We need the rotating tube that carries a robot's wrist. Datum: its front face, z rearward.

Front: the wrist bolts on with M8 at (±36, ±41) and 6 mm dowels at (0, ±44); its outline is 148 × 112 mm. The elbow housing starts at z = 419. In it are a lip seal for a 90 mm journal at 420 to 432, and two taper bearings. The front one has a 60 mm bore and its cone ends forward at 434. The rear one has a 50 mm bore and its cone ends rearward at 692. Behind it come a gear hub 39 mm long, keyed 14 × 9 × 32, and an M50 × 1.5 nut 11 mm wide.

Inside turns a 28 mm drive tube on a 25 × 37 × 7 bearing and seal at each end. Peak loads: 800 N·m bending at the front bearing, 110 N·m twist. 1,500 a year.

Bending at the front bearing is the worst load. Just behind it the tube is 58 mm outside and 40 inside, and 800 N·m gives about 54 MPa there. Ductile iron carries that, and casting it round a core gives a shape that bar or tube would not.

In front the tube swells from 92 to 122 mm with walls of about 7 mm, so it is stiffest near the elbow, where the wrist's pull bends it most, and light toward the wrist. A 20 mm flange takes the wrist. Behind, the journals step down, 90, 60, 58 and 50 mm, so every ring slides on from the rear.

The nut clamps gear hub, rear cone and a shim against a shoulder at 671 mm, and the shim sets the preload. Both ends are bored 37 mm for bearing and seal. The tube is 744 mm long. All seats are turned, and the flange is drilled in a jig. The two dowel holes are drilled to 5.8 mm and reamed to 6 H7 in the same jig: a 6 mm drill alone can cut 0.1 mm over size, and the dowels would sit loose.

The model, in CadQuery:

```python
"""Forearm."""

import math
import cadquery as cq

CLEAR = {3: 3.4, 4: 4.5, 5: 5.5, 6: 6.6, 8: 9, 10: 11, 12: 13.5}
KEY_14 = (14, 9, 32, 5.5)
FLOAT, SHIM = 0.3, 0.5  # end float of the drive tube; shim that sets the preload of the taper bearings
SLIP = 0.01
DOWEL = (6, 16)
FOREARM_LENGTH = 795
FRONT_TAPER, REAR_TAPER = (60, 110, 23.75, 22, 19), (50, 90, 21.75, 20, 17)
B6805 = (25, 37, 7)
TUBE_SEAL = (90, 110, 12)
SHAFT_SEAL = (25, 37, 7)
NOSE = -230
FRONT_CUP = NOSE + 39
REAR_CUP = 21
TUBE_END = 95
TUBE_HUB = 39.25
FORK_END = 146
FORK_RIM = (74, 56, 3)  # half width, half height, power
FORK_DOWELS = [(0, 44), (0, -44)]
FOREARM_ZERO = FORK_END - FOREARM_LENGTH
WRIST_FLANGE_T = 20
COLLAR_END = NOSE - 2 - FOREARM_ZERO
FRONT_CONE = FRONT_CUP - FRONT_TAPER[2] - FOREARM_ZERO
REAR_CONE = REAR_CUP + REAR_TAPER[2] - FOREARM_ZERO
FOREARM_END = TUBE_END - FOREARM_ZERO
REAR_SHOULDER = REAR_CONE - REAR_TAPER[3] - SHIM  # the ring nut clamps wheel, rear cone and a shim against it, and the shim sets the bearings' preload
FOREARM_BORE, FLANGE_BACK_R = 32, 47
RING_NUT_Z = REAR_CONE + TUBE_HUB
FOREARM_RELIEF = (23.8, RING_NUT_Z - 3, RING_NUT_Z + 1)
SEAL_DEPTH = 2  # a lip seal outside each bearing keeps the oil of gear case and wrist out of the tube
BEARING_DEPTH = SEAL_DEPTH + SHAFT_SEAL[2] + 0.5
SHAFT_SHOULDER = BEARING_DEPTH + B6805[2]
SEAT_R, SEAT_DEPTH, SEAT_LEAD = B6805[1] / 2, SHAFT_SHOULDER + FLOAT, 0.5

FOREARM_SKIN = [
    (0, 5), (46, 5), (46, 110, 200), (55, 380, 30), (61, 398, 12), (61, COLLAR_END),
    # seal's journal and front bearing
    (TUBE_SEAL[0] / 2, COLLAR_END), (TUBE_SEAL[0] / 2, FRONT_CONE - 3.5), (TUBE_SEAL[0] / 2 - 1, FRONT_CONE - 2.5),
    (37, FRONT_CONE - 2.5), (37, FRONT_CONE), (FRONT_TAPER[0] / 2 + SLIP, FRONT_CONE), (FRONT_TAPER[0] / 2 + SLIP, 458),
    (29, 461), (29, REAR_SHOULDER),
    # rear bearing, wheel and ring nut
    (REAR_TAPER[0] / 2, REAR_SHOULDER), (REAR_TAPER[0] / 2, FOREARM_RELIEF[1]), (FOREARM_RELIEF[0], FOREARM_RELIEF[1]),
    (FOREARM_RELIEF[0], FOREARM_RELIEF[2]), (REAR_TAPER[0] / 2, FOREARM_RELIEF[2]),
    (REAR_TAPER[0] / 2, FOREARM_END - 1), (REAR_TAPER[0] / 2 - 1, FOREARM_END), (0, FOREARM_END),
]
FOREARM_ROOM = [
    (0, 0), (SEAT_R + SEAT_LEAD, 0), (SEAT_R, SEAT_LEAD), (SEAT_R, SEAT_DEPTH), (FOREARM_BORE / 2, SEAT_DEPTH),
    (FOREARM_BORE / 2, 22), (39, 40, 10), (39, 110, 200), (48, 385, 15), (20, 422, 15), (20, 650), (FOREARM_BORE / 2, REAR_SHOULDER),
    (FOREARM_BORE / 2, FOREARM_END - SEAT_DEPTH), (SEAT_R, FOREARM_END - SEAT_DEPTH), (SEAT_R, FOREARM_END - SEAT_LEAD),
    (SEAT_R + SEAT_LEAD, FOREARM_END), (0, FOREARM_END),
]


def turned(points):
    """A solid turned about Z from corners (r, z), or (r, z, radius) where the corner is rounded."""
    profile = cq.Workplane("XZ").moveTo(*points[0][:2])
    for before, here, after in zip(points, points[1:], [*points[2:], points[0]]):
        if len(here) == 2:
            profile = profile.lineTo(*here)
            continue
        corner, size = cq.Vector(*here[:2]), here[2]
        back = (cq.Vector(*before[:2]) - corner).normalized()
        on = (cq.Vector(*after[:2]) - corner).normalized()
        half = back.getAngle(on) / 2
        leg = size / math.tan(half)
        start, end = corner + back * leg, corner + on * leg
        middle = corner + (back + on).normalized() * (size / math.sin(half) - size)
        profile = profile.lineTo(start.x, start.y).threePointArc((middle.x, middle.y), (end.x, end.y))
    return profile.close().revolve(360, (0, 0, 0), (0, 1, 0))


def section(half, high, power, slope):
    """Points and end tangents of the upper half of the outline. power: 2 an ellipse, 6 nearly square. It leans in by slope, the draft."""
    lean = slope * high
    turns = [k * math.pi / 400 for k in range(401)]
    rise = [abs(math.sin(t)) ** (2 / power) if 0 < k < 400 else 0 for k, t in enumerate(turns)]
    fine = [cq.Vector((half - lean * r) * math.copysign(abs(math.cos(t)) ** (2 / power), math.cos(t)), high * r, 0) for t, r in zip(turns, rise)]
    run = [0]
    for a, b in zip(fine, fine[1:]):
        run.append(run[-1] + (b - a).Length)
    points = [fine[0]]
    for k in range(1, 12):
        s = run[-1] * k / 12
        i = max(j for j, length in enumerate(run) if length <= s)
        points.append(fine[i] + (fine[i + 1] - fine[i]) * ((s - run[i]) / (run[i + 1] - run[i])))
    points.append(fine[-1])
    ways = [cq.Vector(-lean, way * high, 0).normalized() * (run[-1] / 12) for way in (1, -1)]
    return points, ways


# wrist flange with its screw holes
rim, ways = section(*FORK_RIM, math.tan(math.radians(1.5)))
knots = list(range(13))
flange = (
    cq.Workplane("XY")
    .spline(rim, tangents=ways, parameters=knots, scale=False)
    .spline([p * -1 for p in rim], tangents=[w * -1 for w in ways], parameters=knots, scale=False)
    .close()
    .extrude(WRIST_FLANGE_T)
    .faces(">Z").workplane(origin=(0, 0, 0))
    .rarray(72, 82, 2, 2)
    .hole(CLEAR[8])
)

# drafted back of the flange, left standing around the tube
draft = (
    cq.Workplane("YZ")
    .polyline([(-60, 0), (60, 0), (60, WRIST_FLANGE_T + 2), (0, WRIST_FLANGE_T + 4), (-60, WRIST_FLANGE_T + 2)])
    .close()
    .extrude(90, both=True)
)
flange_back = cq.Workplane("XY").circle(FLANGE_BACK_R).extrude(WRIST_FLANGE_T + 6).intersect(draft)

forearm = flange.union(flange_back).union(turned(FOREARM_SKIN)).cut(turned(FOREARM_ROOM))

# reamed dowel holes, drilled under size and deeper
drill_r = (DOWEL[0] - 0.2) / 2
dowel_hole = turned([(0, 0), (DOWEL[0] / 2, 0), (DOWEL[0] / 2, 9), (drill_r, 9), (drill_r, 10), (0, 10 + drill_r / math.tan(math.radians(70)))])
for x, y in FORK_DOWELS:
    forearm = forearm.cut(dowel_hole.translate((x, y, 0)))

# keyseat of the wheel
keyseat = (
    cq.Workplane("YZ", origin=(REAR_TAPER[0] / 2 - KEY_14[3], 0, REAR_CONE + 17.5))
    .slot2D(KEY_14[2], KEY_14[0], 90)
    .extrude(KEY_14[3] + 0.5)
)
forearm = forearm.cut(keyseat)

result = forearm
```
